- Supports a plastic block with two charging contacts at the rear of an AGV, against the push of a dock.
- Datum: top of the steel floor, the centreline, and the block's inner face.
- Block: 110 x 56 mm, centred 59 mm above the floor, with M5 threads 46 mm either side of its centre.
- Four live metal collars, 12 mm across, stand 6 mm out of the inner face at (±22, ±13) mm from the block's centre. Cable terminals lie on their ends. Keep 5 mm round the collars.
- Floor: M5 threads 16 mm inward of the block's face, 46 mm either side of the centreline.
- A battery cradle begins 26.5 mm inward.
- The dock pushes inward with up to 100 N at the block's centre, at every charge.
- 200 a year.

The live collars decide the shape. An upright plate behind the block needs a window, and the block is held at its two ends. The window is 68 x 50 mm with 6 mm corners, which leaves 6 mm from each collar to the steel.

The plate is 112 mm wide, so a 22 mm leg stands on each side of the window, with the block's screw through it. At the window's lower edge, 25 mm below the push, the legs see 100 x 25/(44 x 2.5²/6) = 55 MPa, and the foot sees about the same at its screws. For 2.5 mm S355 that is light, even with daily docking.

The foot turns inward and ends about 2 mm short of the battery cradle. Its two 5.5 mm holes line up with the floor's threads, straight below the block's screws.

It is one laser-cut piece with one bend, zinc-plated.

CAD program (CadQuery, mm):

```python
"""Charge bracket. The origin is on the ground under the AGV's middle: the steel floor's top is at z = 29, the block's inner face at x = -462, and inward is +x."""

import cadquery as cq

SIDES = (1, -1)  # left then right
CLEAR = {3: 3.4, 4: 4.5, 5: 5.5, 6: 6.6, 8: 9, 10: 11}  # ISO 273 medium
FLOOR_Z, FLOOR_T = 24, 5
FLOOR_TOP = FLOOR_Z + FLOOR_T
CHARGE_Z = 88
CHARGE_X = -462
CONTACT_V = 13
CONTACT_SCREW_U = 22
BLOCK_SCREW_U = 46
SHEET_T, BEND_R = 2.5, 2.5
CHARGE_FEET = [(-446, j * 46) for j in SIDES]

MID = SHEET_T / 2

x = CHARGE_X + MID
toe, top = x + 23, CHARGE_Z + 36
inner_x, inner_z = CHARGE_X + SHEET_T, FLOOR_TOP + SHEET_T

# The folded sheet
bracket = (
    cq.Workplane("XZ")
    .polyline([
        (CHARGE_X, FLOOR_TOP),
        (toe, FLOOR_TOP),
        (toe, inner_z),
        (inner_x, inner_z),
        (inner_x, top),
        (CHARGE_X, top),
    ])
    .close()
    .extrude(56, both=True)
)
bracket = bracket.edges(cq.selectors.NearestToPointSelector((inner_x, 0, inner_z))).fillet(BEND_R)
bracket = bracket.edges("|Y and <X and <Z").fillet(BEND_R + SHEET_T)

# Screw holes in the foot and in the upright
foot_holes = (
    cq.Workplane("XY", origin=(0, 0, FLOOR_TOP))
    .pushPoints(CHARGE_FEET)
    .circle(CLEAR[5] / 2)
    .extrude(2 * SHEET_T, both=True)
)
upright = cq.Workplane("YZ", origin=(x, 0, CHARGE_Z))
block_holes = (
    upright.pushPoints([(j * BLOCK_SCREW_U, 0) for j in SIDES])
    .circle(CLEAR[5] / 2)
    .extrude(2 * SHEET_T, both=True)
)
window = (
    cq.Workplane("YZ", origin=(x, 0, CHARGE_Z))
    .rect(2 * CONTACT_SCREW_U + 24, 2 * CONTACT_V + 24)  # keeps clear of the live collars
    .extrude(SHEET_T, both=True)
    .edges("|X")
    .fillet(6)
)

result = bracket.cut(foot_holes).cut(block_holes).cut(window)
```
